The right side brush of a robot vacuum sweeps dirt inward, turning anticlockwise seen from above at 150 rpm. This hub joins two bristle tufts to the gearmotor. Heights in mm are from the floor, other sizes from the shaft's axis.

- Shaft: a 4.4 square from 16 down to 9, with an M2.5 thread in its end; screw 6 long, head 5 × 2.1.
- A felt washer lies above 16.
- Tufts: two, opposite each other, 2.34 thick, glued 6 deep. Each mouth is 9 along the tuft's direction, 13 to its left, at height 6.6. The tufts droop 14° and trail.
- Room: a round recess, 38 across, roof at 18; at least 4 above the floor.
- Torque 0.03 N m, peak 0.09.
- 100,000 a year; hair and grit; renewed by the owner.

Since the tufts trail, they cannot start at the shaft, so I carry each in an arm 4.2 mm wide, 13 mm off the axis. A 31 mm disc, 1.5 thick, ties both arms to the middle. The arms' corners reach a radius of 17.6, which clears the recess by 1.4.

The centre is a 9.6 mm post with a square socket, 4.6 at its seat and slightly wider above, so the hub slides on by hand and drives without a set screw. About 1.4 mm of wall remains at the square's corners, below the lead-in. A 2 mm web bears on the shaft's end. The screw head sits below it in a 5.8 mm recess and stays above the hub's lowest face at 4.5.

I mould it in ABS, parted at the disc's upper face. The tuft holes point sideways and down, so they are drilled afterwards at 2.4 mm, which leaves room for glue and avoids angled slides.

CAD program (build123d, mm):

```python
"""Right brush hub."""

import functools
import math
from build123d import *

WALL = 2
DRAFT = 0.7
TUFT_X = 95
TUFTS = 2
BRUSH_X = 108
TUFT_ROOT = 9
TUFT_Z = 6.6
TUFT_DROOP = 14
TUFT_D = 2.4
TUFT_SEAT = 7
GEARBOX_Z = 20
BRUSH_SQUARE, BRUSH_SEAT_Z = 4.4, 9


def disc(at, d):
    return lambda inset: Wire.make_circle(d / 2 - inset, Plane((*at, 0)))


def poly(points, radii=0):
    """A polygon, anticlockwise, with a corner radius for all corners or for each."""
    corners = [Vector(*p) for p in points]
    radii = radii if isinstance(radii, (list, tuple)) else [radii] * len(corners)

    def outline(inset):
        turns = []
        for before, at, after, radius in zip(corners[-1:] + corners, corners, corners[1:] + corners, radii):
            a, b = (at - before).normalized(), (after - at).normalized()
            na, nb, hand = Vector(-a.Y, a.X), Vector(-b.Y, b.X), math.copysign(1, a.cross(b).Z)
            mitre = (na + nb) / (1 + na.dot(nb))
            r = hand * max(radius - hand * inset, 0.3) if radius else 0
            centre = at + mitre * (inset + r)
            turns.append((centre - na * r, centre - mitre.normalized() * r, centre - nb * r, radius))
        edges = []
        for (start, middle, end, radius), following in zip(turns, turns[1:] + turns):
            edges += [Edge.make_three_point_arc(start, middle, end)] if radius else []
            edges.append(Edge.make_line(end, following[0]))
        return Wire(edges)
    return outline


def rect(x0, x1, y0, y1, radii=0):
    (x0, x1), (y0, y1) = sorted((x0, x1)), sorted((y0, y1))
    return poly([(x0, y0), (x1, y0), (x1, y1), (x0, y1)], radii)


def patch(at, width, length, radii=0):
    return rect(at[0] - width / 2, at[0] + width / 2, at[1] - length / 2, at[1] + length / 2, radii)


def lofted(plan, levels, on=Plane.XY):
    """A solid through a plan at (height, inset) levels."""
    return Solid.make_loft([plan(inset).moved(on.location * Pos(Z=z)) for z, inset in sorted(levels)], ruled=True)


def drafted(plan, start, end, inset=0, draft=DRAFT, on=Plane.XY):
    """A plan drawn from one height to another; it narrows on the way, or widens if the draft is negative."""
    return lofted(plan, [(start, inset), (end, inset + abs(end - start) * math.tan(math.radians(draft)))], on)


def pad(plans, start, end, inset=0, draft=DRAFT, on=Plane.XY, within=None, mode=Mode.ADD):
    solids = [drafted(plan, start, end, inset, draft, on) for plan in (plans if isinstance(plans, list) else [plans])]
    add([solid & within for solid in solids] if within else solids, mode=mode)


pocket = functools.partial(pad, mode=Mode.SUBTRACT)


def holes(points, d, mouth, end, lead=0.3, on=Plane.XY, draft=0):
    """Plain holes with a lead-in chamfer, or a countersink, at the mouth; deep ones taper."""
    bottom = (end, abs(end - mouth) * math.tan(math.radians(draft)))
    levels = [(mouth, -lead), (mouth + math.copysign(lead, end - mouth), 0), bottom] if lead else [(mouth, 0), bottom]
    add([lofted(disc(at, d), levels, on) for at in points], mode=Mode.SUBTRACT)


def tuft_places(side):
    return [Rot(Z=k * 360 / TUFTS) * Pos(TUFT_ROOT, side * (TUFT_X - BRUSH_X), TUFT_Z) * Rot(Y=TUFT_DROOP) for k in range(TUFTS)]


drilled = True
side = -1
drilled = drilled

foot, top, offset = TUFT_Z - 2.1, TUFT_Z + 3.8, side * (TUFT_X - BRUSH_X)
with BuildPart() as hub:
    pad(disc((0, 0), 2 * abs(offset) + 5), top - 1.5, top, draft=0)
    pad(disc((0, 0), 9.6), top, GEARBOX_Z - WALL - 2.1)
    pad(disc((0, 0), 9.6), top - 1.5, foot)
    for k in range(TUFTS):
        pad(rect(-1, TUFT_ROOT, offset - 2.1, offset + 2.1), top, foot, on=Plane(Rot(Z=k * 360 / TUFTS)))
    add(lofted(patch((0, 0), BRUSH_SQUARE, BRUSH_SQUARE), [(BRUSH_SEAT_Z, -0.1), (GEARBOX_Z - 4.6, -0.17), (GEARBOX_Z - 4.1, -0.6)]), mode=Mode.SUBTRACT)
    pocket(disc((0, 0), 5.8), foot, BRUSH_SEAT_Z - WALL)
    holes([(0, 0)], 2.7, BRUSH_SEAT_Z, foot, 0)
    for place in tuft_places(side) if drilled else ():
        holes([(0, 0)], TUFT_D, 1, -TUFT_SEAT, 0, Plane(place * Rot(Y=90)))

result = hub.part
```
